A live axle in a robot kit must be kept from sliding out of its two plain bearings, and this piece holds its inner end. Measured from the inner bearing's face, the 4 mm axle projects 5.5 mm and has a flat, 3.5 mm over it, from 1.2 mm to its end. About 0.2 mm of end play is wanted at each end of the axle. Two fixed M4 nuts stand beside the axle, and their corners leave a circle of 9.9 mm in which everything must turn. When the robot turns on the spot, up to 7 N acts along the axle. The user fits and removes the piece with a hex key, many times over; 12,000 are needed a year.

A set screw on the flat allows the play to be set at assembly and undone later; a push-on ring would not survive many removals. Brass C360 turns and taps quickly from bar, but it holds about 3% lead, where US law allows 0.01% in the parts of a children's product that they can touch, and plating doesn't count as a cover. So the collar is of stainless steel 303, in the grade with sulphur and not the leaded 303Pb. It turns and taps more slowly than brass, but stays bright in children's hands without plating.

The nuts set the outside. At 9 mm the ring clears their corners by 0.45 mm, but nothing may stick out. With the flat 1.5 mm from the axis, an M2.5 screw 3 mm long ends at 4.5 mm, level with the rim.

The ring is 5 mm long with the screw in its middle. Set 0.2 mm from the bearing, it puts the screw 2.7 mm from the bearing's face, wholly on the flat. The bore is 4.1 mm, so it slides on easily, and 0.3 mm chamfers take off the rim's sharp edges; the bore's need only deburring.

The part in CadQuery (millimetres):

```python
"""Collar, of unplated stainless steel 303 (not 303Pb). A ring on z = 0, tapped toward +y."""

import cadquery as cq

COLLAR_D = 9
COLLAR_BORE = 4.1
COLLAR_L = 5
COLLAR_CHAMFER = 0.3
COLLAR_SCREW = (2.5, 3)  # ISO 4026 M2.5x3

screw_hole = (
    cq.Workplane("XZ", origin=(0, 0, COLLAR_L / 2))
    .circle(COLLAR_SCREW[0] / 2)
    .extrude(-COLLAR_D)
)

collar = (
    cq.Workplane("XY")
    .circle(COLLAR_D / 2)
    .extrude(COLLAR_L)
    .edges("%CIRCLE")
    .chamfer(COLLAR_CHAMFER)
    .faces(">Z")
    .workplane()
    .hole(COLLAR_BORE)
    .cut(screw_hole)
)

result = collar
```
